Every one of 100,000 servos a year carries its name and type on a sloping face of the case.

- The face is flat PA6, 6.4 mm long down the slope. It narrows from 10.7 mm at its upper edge to 8.8 mm at its lower edge, where the corners are rounded at about 0.5 mm.
- The label stays inside the face on all sides, even when placed by hand a little off centre.
- It stays on and readable through splashes, grease from fingers and handling.
- It adds no noticeable height.

Polyester film (PET) keeps its print and shape when wet or greasy, where paper would not. Self-adhesive film 0.1 mm thick adds almost no height, and a rule die cuts the outline in one stroke.

The outline follows the face: a trapezium 5.3 mm long, 9.5 mm wide above and 8 mm below. Centred along the slope, it leaves about 0.55 mm at each end and 0.5 mm at each side, so a label 0.3 mm off to one side still lies 0.2 mm inside the face. A label 10.2 mm wide above and 8.3 mm below would leave only 0.15 mm at each side at the top and 0.35 mm at the bottom. That is too little for placing by hand: 0.3 mm off, it would stick out past the face by over 0.1 mm near its top, and could lift there. All four corners are rounded at 0.5 mm, because a sharp corner lifts first.

The part in build123d (millimetres):

```python
"""Label."""

from build123d import *

LABEL_W = 9.5  # both widths leave 0.5 of the face at each side, for placing by hand
LABEL_END_W = 8
LABEL_L = 5.3
LABEL_T = 0.1
LABEL_R = 0.5


def profile(points):
    """A polygon of (u, v) or (u, v, corner radius)."""
    with BuildSketch() as face:
        with BuildLine():
            Polyline([p[:2] for p in points], close=True)
        make_face()
        for p in points:
            if len(p) > 2:
                fillet(face.vertices().sort_by_distance((*p[:2], 0))[0], p[2])
    return face.sketch


def mirrored(half):
    return [*half, *((-p[0], *p[1:]) for p in reversed(half))]


def label_corners():
    return mirrored([(LABEL_END_W / 2, -LABEL_L, LABEL_R), (LABEL_W / 2, 0, LABEL_R)])


with BuildPart() as label:
    extrude(profile(label_corners()), amount=LABEL_T, dir=(0, 0, 1))

result = label.part
```
